A classroom robot's controller has three push keys in its lid. This part passes a pupil's finger press to a small switch on the board below. Heights are from the lid's underside.

- The lid is 2 mm thick; each opening is 6.7 x 9.7 mm with 0.8 mm corners.
- The switch's button, 3.5 mm across, has its top 1.7 mm below the datum, centred under the opening. It travels 0.25 mm and springs back by itself.
- At rest the key is level with the lid's top.
- It goes in from below before the board is fitted, and must not fall out when the robot is upside down.
- Beside one key, the end of a display board lies 2.3 mm below the datum and reaches under the key's end.
- A firm press is 10 N. Indoor use.
- 30,000 a year.

The key has to float between lid and switch without rattling out or jamming. I mould it in ABS. The body is 6.4 x 9.4 mm, which leaves 0.15 mm all round in the opening.

A flange 1 mm thick stands out 1 mm at each end and so reaches 0.85 mm under the lid. Its top lies 0.35 mm below the lid, so the lid never holds the key down on the button. Its underside is at 1.35 mm, or 1.6 mm when pressed squarely, which clears the display board by 0.7 mm. A press on the end over that board tips the key on its narrow stem until the flange's other end meets the lid, 6.3 mm from the stem's near edge. With the button down, the pressed end of the 11.4 mm long flange has then sunk by 0.6 x 11.4 / 6.3 - 0.35 = 0.74 mm, to 2.09 mm. That still clears, but by only 0.2 mm, so the display board must not be soldered in higher than drawn by as much as that.

A central stem, 4 x 1.2 mm, reaches down 1.7 mm to the button. At 10 N it sees about 2 MPa. Both sides of the stem are cored out, which leaves a top of 1.3 mm and walls of 1.2 mm. These are nearly equal, so the visible face may sink slightly over the stem; the first mouldings will show it.

The part in build123d (millimetres):

```python
"""Key. z = 0 is the lid's underside; the stem stands on the switch's button, and the flange keeps the key in."""

import math
from build123d import *

GRID = 8
DRAFT = 1
AXLE_Z = 32.5
DECK_Z = AXLE_Z + 2 * GRID
CASE_WALL = 2
BASE_H = 6
LID_H = 22.5
LID_Z = DECK_Z + BASE_H
PCB = 1.6
BOARD_Z = 67.4
BOARD_TOP = BOARD_Z + PCB
KEY_L = 6.4
KEY_W = 9.4
SWITCH_H = 4.3
KEY_PLAY = 0.35


def pad(x0, x1, y0, y1, z, height, taper=0, radius=0, mode=Mode.ADD):
    """Extrudes a rectangle from the level z, up or down, narrowing by the taper."""
    with BuildSketch(Plane.XY.offset(z)) as sketch:
        with Locations(((x0 + x1) / 2, (y0 + y1) / 2)):
            RectangleRounded(x1 - x0, y1 - y0, radius) if radius else Rectangle(x1 - x0, y1 - y0)
    return extrude(sketch.sketch, abs(height), dir=(0, 0, math.copysign(1, height)), mode=mode) if not taper else \
        extrude(sketch.sketch if height > 0 else -sketch.sketch.face(), abs(height), taper=taper, mode=mode)


button = BOARD_TOP + SWITCH_H - (LID_Z + LID_H - CASE_WALL)
with BuildPart() as part:
    pad(-KEY_L / 2, KEY_L / 2, -KEY_W / 2 - 1, KEY_W / 2 + 1, -KEY_PLAY, -1, radius=0.7)
    pad(-KEY_L / 2, KEY_L / 2, -KEY_W / 2, KEY_W / 2, -KEY_PLAY, CASE_WALL + KEY_PLAY, radius=0.7)
    for side in (-1, 1):                                                 # cored out on both sides of the stem
        pad(1.2 - KEY_L / 2, KEY_L / 2 - 1.2, *sorted((side * 0.6, side * (KEY_W / 2 - 1.2))), -KEY_PLAY - 1, CASE_WALL + KEY_PLAY - 0.3, DRAFT, mode=Mode.SUBTRACT)
    pad(-2, 2, -0.6, 0.6, -1, button + 1)

result = part.part
```
